A sliding catch that locks a removable drone wing by dropping into a grooved pin.

- Datum: the pin's axis, horizontal. The catch slides vertically, square to it.
- Pin: 8 mm across, groove 4 mm across and 2 mm wide, cone ahead of it with a 3 mm tip. Pushing the wing on must open the catch by itself.
- Guide: a slot 14.5 mm wide and 1.9 mm thick, from 13.5 mm below to 8.5 mm above the axis.
- A fixed 2 mm dowel crosses the guide 10 mm below the axis. It must limit travel both ways.
- A coil spring, 4 mm inside, presses down from above with 3.5 N. Its lower end sits 5 mm above the axis at rest. It stands in a 5.6 mm bore, which runs on above the guide to 15.5 mm above the axis.
- A push button is fitted below the guide, 17 to 21 mm under the axis. It frees the pin within 3 mm.
- Load: the aircraft hangs by one wing, 54 N along the pin.
- Rain and grit. 300 a year.

A thin, hard-wearing edge has to enter a 2 mm groove, so I laser-cut the plate from 1.5 mm stainless 304, then tumble and passivate it.

The hole is 9.1 mm across and sits 2.5 mm below the pin's axis at rest. Its upper edge is then 2.05 mm above the axis, just clear of the groove's floor, and overlaps the pin by 1.95 mm. The 1.5 mm radius tip enters under that edge, and the cone lifts the plate. Raised by 2.5 mm, the hole is concentric with the pin and clears it by 0.55 mm all round.

A slot 4.5 mm long over the 2 mm dowel gives exactly this 2.5 mm and stops the plate at both ends. The body is 14 mm wide for the guide. A 2.8 mm tongue on top centres the spring, and a 5 mm tang below takes the button.

Above the hole 2.95 mm of steel remains. Bent as a beam across the 8 mm pin, with a section modulus of 1.1 mm³, it sees at most 54 × 8 / 4 / 1.1 = 98 MPa, about half its yield strength.

CAD program (build123d, mm):

```python
"""Latch plate. The spring pushes the upper edge of its hole into the pin's groove.

Drawn flat, at rest: the pin's axis is the Z axis, and +Y is up."""

from build123d import *

LATCH_PIN_D, LATCH_TRAVEL, LATCH_PLATE, LATCH_DOWEL_Z = 8, 2.5, 1.5, -10
LATCH_SPRING_Z = 5
LATCH_BUTTON_Z = -17
CUT = Mode.SUBTRACT


def discs(d, points, plane=Plane.XY):
    """A sketch of equal circles, for bosses and holes."""
    with BuildSketch(plane) as sketch:
        with Locations(*points):
            Circle(d / 2)
    return sketch.sketch


def outline(points, radius=0, plane=Plane.XY):
    """A polygon; a third number in a corner is that corner's own radius."""
    flat = [p[:2] for p in points]
    turn = sum(a[0] * b[1] - a[1] * b[0] for a, b in zip(flat, flat[1:] + flat[:1]))
    with BuildSketch(plane) as sketch:
        Polygon(*(flat if turn > 0 else flat[::-1]), align=None)
        for x, y, *own in points:
            if r := own[0] if own else radius:
                fillet(sketch.vertices().sort_by_distance((x, y, 0))[0], r)
    return sketch.sketch


half = [(2.5, LATCH_BUTTON_Z - 4), (2.5, LATCH_DOWEL_Z - 5.5), (7, LATCH_DOWEL_Z - 5.5, 1), (7, LATCH_SPRING_Z, 1), (1.4, LATCH_SPRING_Z),
        (1.4, LATCH_SPRING_Z + 4, 0.5)]
with BuildPart() as latch:
    with BuildSketch():
        add(outline(half + [(-p[0], *p[1:]) for p in half[::-1]]))
        add(discs(LATCH_PIN_D + 1.1, [(0, -LATCH_TRAVEL)]), mode=CUT)
        with Locations((0, LATCH_DOWEL_Z - LATCH_TRAVEL / 2)):
            SlotOverall(2 + LATCH_TRAVEL, 2.3, rotation=90, mode=CUT)
    extrude(amount=LATCH_PLATE / 2, both=True)

result = latch.part
```
